- Closes the outer side of all four wheels of a mobile robot. On the two driven wheels it also carries the hub motor's outer bearing. 800 a year.
- Datum: wheel axis and tyre's middle plane; distances run outward.
- Rim: end face at 21, bore 150, outside 172, eight M4 threads on a 161 circle. The tyre slides onto the rim and needs holding sideways.
- Driven wheel: the magnet ring ends at 17.9. Bearing 6202 (35 × 11) lies from 27 to 38. An encoder ring, 44 × 56 × 3, turns with the cover; its read head's face is at 23.9 and wants a 0.8 gap. The stator with its board and leads stands still, within 68 of the axis and up to 23.
- Other wheels: a nut and shaft end, within 10 of the axis, reach to 37.8. The hub, 51 across, ends at 27.
- Nothing beyond 45.
- Bearing load: 700 N radial, 180 N axial.
- Splash water, kerb knocks.

One shape for both kinds of wheel brings the number to 800 a year, enough for a permanent die. A356 casts well in a 4 mm wall and takes knocks.

The bearing must run true to the rim. So the spigot (149.96 across, 3 long), the encoder's seat and the 35 mm bearing seat are turned in one chucking. The spigot ends at 18, just clear of the magnet ring. The encoder's seat is 0.7 deep and puts the ring's face at 24.7, which gives the 0.8 gap.

The boss is 48 across and closed, so no outer shaft seal is needed. The joint with the rim does need sealing on the driven wheels: a bead of neutral silicone on the rim's end face, inside the ring of screws, keeps splash water out of the motor.

The boss's inner floor at 38.5 clears the shaft end on the other wheels by 0.7, and its top lies at 41. The encoder's seat clears their hub by 0.7 too. The boss's end is thus 2.5 thick, which is thin for the die, so it is cast 4 thick and its floor is turned along with the seats.

The edge is 180 across, 4 beyond the rim all round, and that lip holds the tyre. The screw heads sit in 8 mm counterbores, with 3 of metal beneath them. They are 4 high and reach to 28, so on the sloping face their outer edge stands about 1 out. The tyre's side, which reaches to 30, guards them from kerbs.

The model, in build123d:

```python
"""Outer cover."""

import math
from build123d import *

CLEAR = {3: 3.4, 4: 4.5, 5: 5.5, 6: 6.6, 8: 8.4}  # clearance holes
LEAD = 0.5
BEARING_FIT = 0.02
RIM_BORE_R = 75
RIM_HALF = 21
COVER_R = 90
COVER_FLAT_R = 70
BOSS_R = 24
COVER_EDGE = 25
COVER_FACE = 31
COVER_IN = 27
BOSS_TOP = 41
SPIGOT = 18
BOSS_BLEND, BOSS_EDGE = 2, 3
SCREW_R = 80.5
SCREW_SEAT = 24
SCREW_COUNT = 8


def outline(points, plane=Plane.XY):
    """A face through (u, v) or (u, v, corner radius) points."""
    face = Face(Wire.make_polygon([Vector(*p[:2]) for p in points]))
    for p in points:
        if len(p) > 2:
            face = face.fillet_2d(p[2], [min(face.vertices(), key=lambda v: math.dist((v.X, v.Y), p[:2]))])
    return plane.from_local_coords(face if face.normal_at().Z > 0 else -face)


def section(profile):
    """The half section (r, z) of a round piece."""
    return outline(profile, Plane.XZ)


COVER_OUTSIDE = [(BOSS_R, COVER_FACE, BOSS_BLEND), (COVER_FLAT_R, COVER_FACE), (COVER_R, COVER_EDGE), (COVER_R, RIM_HALF)]
COVER_SPIGOT = [(COVER_R, RIM_HALF), (RIM_BORE_R - 0.02, RIM_HALF), (RIM_BORE_R - 0.02, SPIGOT + LEAD), (RIM_BORE_R - 0.02 - LEAD, SPIGOT)]
COVER_DISH = [(71, SPIGOT), (66, COVER_IN, 4)]
OUTER_BOSS = (BOSS_R, BOSS_TOP, BOSS_EDGE)
SEAT_6202, SEAT_6203, SEAT_6004 = [(d - BEARING_FIT) / 2 for d in (35, 40, 42)]
ENCODER = (44, 56, 3)
ENCODER_Z = COVER_IN + 0.7
ENCODER_SEAT = [(ENCODER[1] / 2 + 0.03, COVER_IN), (ENCODER[1] / 2 + 0.03, ENCODER_Z)]  # turned, to centre the ring and set its air gap
OUTER_SEAT = [(18, ENCODER_Z), (SEAT_6202, ENCODER_Z + LEAD), (SEAT_6202, COVER_IN + 11), (14.5, COVER_IN + 11), (14.5, BOSS_TOP - 2.5)]  # 6202
profile = [(0, BOSS_TOP), OUTER_BOSS, *COVER_OUTSIDE, *COVER_SPIGOT[1:], *COVER_DISH, *ENCODER_SEAT, *OUTER_SEAT, (0, OUTER_SEAT[-1][1])]

with BuildPart() as piece:
    revolve(section(profile), Axis.Z)
    with Locations((0, 0, COVER_FACE)):
        with PolarLocations(SCREW_R, SCREW_COUNT):
            CounterBoreHole(CLEAR[4] / 2, 4, COVER_FACE - SCREW_SEAT, COVER_FACE - RIM_HALF)

result = piece.part
```
